- Ties two servos of a robot's hip together at right angles, along their right flank.
- Datum: hip pitch axis at y = 0, z = 0; x = 0 is the servos' mid-plane; y to the rear, z up, right is negative x.
- Pitch servo: face at x = -18, rear edge at y = 20.1, M2.5 threads at y = 17.3, z = 0 and 22. A 28 mm horn may turn on this face about the pitch axis.
- Roll servo: front face at y = 20.5, rear face at y = 56.5, flank at x = -20.1, M2.5 threads at x = -17.3, z = 8 and 30. Its 28 mm horn turns at x = 0, z = 30.
- A lead plugs into the roll servo's flank at y = 30, z = -5; the plug is 13 high and 9.8 wide, slides in from below and stands out to x = -17.5.
- Moving past: a fork at x = -23, a wall at y = 61.5. Screw heads are 1.4 mm high.
- Load: about 200 N up or down at the roll servo.
- Eight a year.

The two screw faces stand at right angles and their steps must match two servo cases, so the plate is milled from a 6061-T6 block; a bent sheet would put its bend radius and angle error between the servos.

The web is 2 mm thick and lies at x = -20.2 to -22.2, just outside the roll servo's flank and 0.8 mm inside the passing fork. At the pitch servo it thickens to 4.2 mm. Slots 2.2 mm deep sink the screw heads there, 0.8 mm below the outer face, and leave 2 mm under them.

The rear flange starts 14.5 mm from the roll axis, and the front edge 14.5 mm behind the pitch axis, so both clear a 14 mm horn radius by 0.5 mm.

Two windows save weight. The lower one, 31 x 16.5 mm, also lets the roll servo's lead out; the plug itself slides up from below, 2.7 mm inside the web. The top edge slopes down to the front, where only the pitch servo's upper screw needs metal.

The model, in CadQuery:

```python
"""Right hip plate."""

import cadquery as cq

HIP_RISE = 30  # hip roll above hip pitch
THICK = 36  # Dynamixel RX-64
EAR_X, EAR_ROWS = 17.3, (0, 22)
CLEAR = 2.9
WALL, BAR, CORNER = 2, 4, 1.6  # wall, bar between windows, window corner
PLAY = 0.1
CROSS_FRONT, CROSS_REAR, CROSS_OUT, CROSS_IN, HEAD_SEAT = 14.5, 58.5, 22.2, 20.2, 5.2
HIP_PLATE_Z = (-16, 36)

low, high = HIP_PLATE_Z
face, rear = THICK / 2, CROSS_REAR - WALL
depth = CROSS_OUT - CROSS_FRONT

shape = [
    (CROSS_FRONT, low),
    (CROSS_REAR, low),
    (CROSS_REAR, high),
    (48, high),
    (24, EAR_ROWS[1] + 5),
    (CROSS_FRONT, EAR_ROWS[1] + 5),
]
cells = [
    [(20.5, low + 1.5), (CROSS_REAR - 3, low + 1.5), (CROSS_REAR - 3, 6), (20.5, 6)],
    [(20.5, 6), (CROSS_REAR - 3, 6), (CROSS_REAR - 3, high - 2), (48, high - 2)],
]
room = [
    (0, 0),
    (-face, 0),
    (-face, CROSS_IN),
    (-CROSS_IN, CROSS_IN),
    (-CROSS_IN, rear + PLAY / 2),
    (0, rear + PLAY / 2),
]

# A sketch plane with (y, z), facing +x
flank = cq.Workplane("YZ", origin=(-CROSS_OUT, 0, 0))

plate = flank.polyline(shape).close().extrude(depth)
plate = plate.cut(cq.Workplane("XY").polyline(room).close().extrude(60, both=True))

# The window that is left of a cell when bars stand on its sides
for cell in cells:
    window = (
        flank.polyline(cell).close()
        .offset2D(-BAR / 2)
        .extrude(depth)
        .edges("|X").fillet(CORNER)
    )
    plate = plate.cut(window)

plate = plate.cut(
    flank.pushPoints([(EAR_X, z) for z in EAR_ROWS]).circle(CLEAR / 2).extrude(depth)
)

# the heads lie below the face that the fork passes
plate = plate.cut(
    flank.pushPoints([(EAR_X - 3, z) for z in EAR_ROWS])
    .slot2D(6 + HEAD_SEAT, HEAD_SEAT)
    .extrude(CROSS_OUT - face - WALL)
)

# A sketch plane with (x, z), facing -y
plate = plate.cut(
    cq.Workplane("XZ", origin=(0, CROSS_REAR, 0))
    .pushPoints([(-EAR_X, HIP_RISE - z) for z in EAR_ROWS])
    .circle(CLEAR / 2)
    .extrude(WALL)
)

result = plate
```
